- Trim on the nose of a helicopter pod: hides four screw access holes and must leave no visible fixing itself.
- Datum: pan axis, x forward, z from the pod's lowest point (mm).
- Nose front, upright: x 69 in the middle, curving to 61.8 at y ±56.5, then flanks running back to 35.8 at y ±83; that corner is rounded by 25. The wall is 4 thick, but above z 156 only 3.2 near the middle and 2.4 at y ±19, and the panel should lie flush in it.
- Nose height: z 128 to 158, and 114 to 172 across the middle 23.
- Holes to hide: 6.2 across, at y ±10 and ±53, z 138.5.
- Behind the wall, bosses with M2 clearance holes open downward; tops at z 135.5, at (59.5, ±35.5) and (42, ±68.5). From each, a slot 7.4 wide, z 135.5 to 139.9, runs forward through the wall.
- Rain and 2.9 kPa of air pressure at 70 m/s.
- 100 a year, no budget for a mould.

With no mould allowed, a curved skin with lugs behind it suits sintered PA12. It is built standing up, so its wings bend along the layers and not across them.

The skin is 1.2 mm thick and follows the nose's curve. That leaves 2.8 mm of the nose wall behind it, which takes the air pressure; above z 156 it leaves 2 mm near the middle and 1.2 mm at the panel's edges. The wings run from z 133.1 to 153.3, so they cover the access holes with over 2 mm to spare, and reach y ±79. The middle is taller, from z 119.4 to 167, like the nose itself.

All fixing is behind. Four lugs, 7 mm wide and 4 mm high, run from the bosses forward into the skin. Each has a hole in its underside for a 3 mm long M2 brass insert, because a thread cut in nylon would wear when the panel comes off for the screws. The screws enter from below, out of sight.

The model, in CadQuery:

```python
"""Front panel."""

import cadquery as cq

NOSE_X = 69
NOSE_CORNER = (61.8, 56.5)
NOSE_FLANK = (35.8, 83)
NOSE_R = 25
NOSE_MID = 143.2
PANEL_SECTION, PANEL_T, PANEL_R = [(7.7, 167), (22, 153.3), (70, 153.3), (79, 146)], 1.2, 2.5
PANEL_SCREWS, PANEL_LUG_W, PANEL_LUG_Z = [(59.5, 35.5), (42, 68.5)], 7, (135.5, 139.5)  # lugs behind the panel, screwed from below


def mirrored(half):
    return [*half, *[(x, -y) for x, y in reversed(half)]]


def across(half):
    """A section (y, z), given by its left half."""
    return [*half, *[(-y, z) for y, z in reversed(half)]]


def drilled(body, places, z, d, depth):
    """Drills upwards from the height z."""
    return body.cut(cq.Workplane("XY", origin=(0, 0, z)).pushPoints(places).circle(d / 2).extrude(depth))


def nose(by=0):
    """The nose's plan, inset and extruded past the panel's height."""
    (cx, cy), (fx, fy) = NOSE_CORNER, NOSE_FLANK
    far = (2 * fx - cx, 2 * fy - cy)  # the flank, run on past the side
    plan = (
        cq.Workplane("XY", origin=(0, 0, 100))
        .moveTo(cx, -cy)
        .threePointArc((NOSE_X, 0), (cx, cy))
        .lineTo(*far)
        .lineTo(-40, far[1])
        .lineTo(-40, -far[1])
        .lineTo(far[0], -far[1])
        .close()
    )
    if by:
        plan = plan.offset2D(-by, "intersection")
    return plan.extrude(80).edges("|Z").edges(">X").fillet(NOSE_R - by)


def nose_section(upper):
    """A front view that is the same above and below NOSE_MID."""
    return across([*upper, *[(y, 2 * NOSE_MID - z) for y, z in reversed(upper)]])


def panel_body():
    return (
        cq.Workplane("YZ", origin=(20, 0, 0))
        .polyline(nose_section(PANEL_SECTION))
        .close()
        .extrude(NOSE_X + 1 - 20)
        .edges("|X")
        .fillet(PANEL_R)
        .intersect(nose())
        .cut(nose(PANEL_T))
    )


def panel_lugs():
    """Each runs from its screw forward into the panel."""
    lugs = cq.Workplane("XY", origin=(0, 0, PANEL_LUG_Z[0]))
    for x, y in mirrored(PANEL_SCREWS):
        lugs = (
            lugs.pushPoints([((x + NOSE_X) / 2, y)])
            .slot2D(NOSE_X - x + PANEL_LUG_W, PANEL_LUG_W)
            .extrude(PANEL_LUG_Z[1] - PANEL_LUG_Z[0])
        )
    return lugs.intersect(nose(PANEL_T / 2))


def insert_holes(body, places, z, d, length):
    """Holes for heat-set inserts, with room for the screw's tip."""
    body = drilled(body, places, z, d + 1, length)
    return drilled(body, places, z, d + 0.2, length + 2)


def make_front_panel():
    panel = panel_body().union(panel_lugs())
    return insert_holes(panel, mirrored(PANEL_SCREWS), PANEL_LUG_Z[0], 2, 3)


result = make_front_panel()
```
